When a rented walking robot stumbles or meets a tote, its shins get hit first. This part covers the front of one lower leg. Take the knee axis as datum, with depths forward from the line between knee and ankle. Upper support is a face 10.5 mm ahead, 49 mm down; lower support is a face 20 mm ahead, 251 mm down. Both have 3.4 mm screw holes 14 mm either side of the middle, are 6 mm thick under the screw heads, and can be reached with a screwdriver from behind. In between, drives and their plates stand out to 39 mm from 61 to 224 mm down. The ankle is 370 mm down, and the foot's fork sweeps 45 mm round it. The knee joint itself has a radius of 33 mm. No screw heads should show in front. The workshop will replace scratched ones, and production takes 200 a year.

I print this in PA12 and paint it: tough enough for knocks, and at 200 a year no mould is needed for a shape with long inner posts.

It is a crowned shell from 27 to 336 mm below the knee, about 3.2 mm thick along the drives and thinning below them to about 1.8 mm at the lower edge. Along the drives its rear edge stays 40 mm ahead, 1 mm clear of them. Toward the ankle it runs back and ends just outside the foot's sweep. The top is bevelled and turns inward as a lip up to 7 mm thick, which stiffens that edge. The lower edge has no lip and is the weakest: it is the thinnest, and stands 85 mm below the lowest posts, so a hard knock there may crack it.

Four 8 mm posts reach back to the supports and take 2.9 mm tapping screws from behind, so the front stays clean. Each screw bites 10 mm in a 2.3 mm hole. The upper two posts are over 40 mm long and slender. A hard sideways blow will break those first, and then the guard is replaced, not the leg.

The part in FreeCAD (millimetres):

```python
"""Shin guard. Its top is bevelled and turns in as a lip."""

import math
import FreeCAD as App
import Part
from FreeCAD import Vector

Y = Vector(0, 1, 0)


def joined(bends):
    """A face from arcs (start, middle, end) and the straight lines between them."""
    edges = []
    for (a, m, b), (following, _, _) in zip(bends, bends[1:] + bends[:1]):
        if (a - b).Length > 1e-6:
            edges.append(Part.Arc(a, m, b).toShape())
        if (following - b).Length > 1e-6:
            edges.append(Part.LineSegment(b, following).toShape())
    return Part.Face(Part.Wire(edges))


def outline(x, *corners):
    """A polygon of corners (y, z) or (y, z, radius), at x."""
    points, bends = [Vector(x, c[0], c[1]) for c in corners], []
    for k, p in enumerate(points):
        radius = corners[k][2] if len(corners[k]) > 2 else 0
        if not radius:
            bends.append((p, p, p))
            continue
        back, on = (points[k - 1] - p).normalize(), (points[(k + 1) % len(points)] - p).normalize()
        half = back.getAngle(on) / 2
        reach = radius / math.tan(half)
        middle = p + (back + on).normalize() * (radius / math.sin(half) - radius)
        bends.append((p + back * reach, middle, p + on * reach))
    return joined(bends)


TAPPING_PILOT = 2.3  # screws that cut their own thread in the covers
STRUT_Y = 20
BRACE_Z, BRACE_HALF = -49, 10.5
GRIP, LENGTH = 6, 16  # grip: what the screws clamp
GUARD_SCREWS = [Vector(x, y, z) for y, z in ((6 - BRACE_HALF, BRACE_Z), (6 - STRUT_Y, -251)) for x in (-14, 14)]
BOSS = 10  # left round each post when the shell is trimmed
SHIN_SKIN = [(-338, -39, 21, -37, 46, 10, 40, 0.6, 0.78), (-290, -46, 26, -44, 52, 10, 40, 0.6, 0.78), (-200, -55, 31, -53, 60, 10, 40, 0.6, 0.8),
             (-100, -57, 35, -55, 63, 10, 40, 0.6, 0.8), (-26, -55, 37, -53, 62, 10, 40, 0.6, 0.8)]


def even(rows):
    """Rows at even steps, on curves that pass through the given ones and never overshoot them."""
    steps = [math.hypot(b[0] - a[0], max(abs(b[i] - a[i]) for i in (1, 4, 6))) for a, b in zip(rows, rows[1:])]
    rates = [[(v - u) / h for u, v in zip(a, b)] for a, b, h in zip(rows, rows[1:], steps)]
    slopes = [rates[0], *([2 * p * q / (p + q) if p * q > 0 else 0 for p, q in zip(a, b)] for a, b in zip(rates, rates[1:])), rates[-1]]
    out, count = [], 2 * len(rows)
    for i in range(count):
        s, k = i * sum(steps) / (count - 1), 0
        while k < len(steps) - 1 and s > steps[k]:
            s, k = s - steps[k], k + 1
        t, h = s / steps[k], steps[k]
        out.append([(1 + 2 * t) * (1 - t) ** 2 * a + t * (1 - t) ** 2 * h * p + t * t * (3 - 2 * t) * b + t * t * (t - 1) * h * q
                    for a, b, p, q in zip(rows[k], rows[k + 1], slopes[k], slopes[k + 1])])
    return out


def section(z, front, crease_x, crease_y, half, widest, back, full, flank):
    """A crowned front panel between two creases, and one curve round both flanks and the back."""

    def along(poles, t):
        return poles[0] if len(poles) == 1 else along([a + (b - a) * t for a, b in zip(poles, poles[1:])], t)

    side = [Vector(crease_x, crease_y, z), Vector(half, widest + flank * (crease_y - widest), z), Vector(half, widest, z)]
    rear = [side[-1], Vector(half, widest + full * (back - widest), z), Vector(full * half, back, z), Vector(0, back, z)]
    points = [along(side, k / 3) for k in range(3)] + [along(rear, k / 4) for k in range(5)]
    points += [Vector(-p.x, p.y, p.z) for p in points[-2::-1]]
    panel = [points[-1], Vector(0, 2 * front - crease_y, z), points[0]]
    return [[along(panel, k / 2) for k in range(3)], points]


def spline(points):
    curve = Part.BSplineCurve()
    curve.interpolate(Points=points, Parameters=[float(k) for k in range(len(points))])
    return curve.toShape()


def skin(rows, wall=0.0):
    """The solid through the rows, or with a wall the room in it, open at the bottom and top."""
    sections = [section(*row) for row in even(rows)]
    half = max(row[4] for row in rows)
    front, back = min(row[1] for row in rows), max(row[6] for row in rows)
    low, high = rows[0][0], rows[-1][0]

    def inward(p):
        return Vector(p.x * (1 - wall / half), p.y - wall * (2 * (p.y - front) / (back - front) - 1), p.z + 0.4 * wall * (2 * (p.z - low) / (high - low) - 1))

    wires = [Part.Wire([spline([inward(p) for p in run]) for run in s]) for s in sections]
    return Part.makeLoft(wires, True, False, False, 8)


def shell(rows, bosses, wall):
    """A hollow skin; bosses are solids left standing in its room."""
    return skin(rows).cut(skin(rows, wall).cut(bosses))


def posts(screws, start, end, d=BOSS):
    """Bosses along the screws, from start to end above their heads."""
    return [Part.makeCylinder(d / 2, end - start, spot + Y * start, Y) for spot in screws]


def studs(screws, depth, d=8):
    """Bosses that take tapping screws."""
    return posts(screws, -depth, -GRIP, d)


lip = Part.makeBox(140, 26, 9, Vector(-70, -70, -34))
guard = shell(SHIN_SKIN, [lip, *studs(GUARD_SCREWS, 60)], wall=3.2)

trim = outline(-70, (-70, -47), (-50, -27), (-45, -27), (-40, -35), (-40, -205, 100), (-22, -324, 6), (-32, -336), (-70, -336)).extrude(Vector(140, 0, 0))
trim = trim.fuse(posts(GUARD_SCREWS, -60, -GRIP)).removeSplitter()
guard = guard.common(trim)

# Threads that end past the screws' tips
guard = guard.cut(posts(GUARD_SCREWS, -LENGTH - 2, -GRIP, TAPPING_PILOT))

result = guard.removeSplitter()
Part.show(result)
```
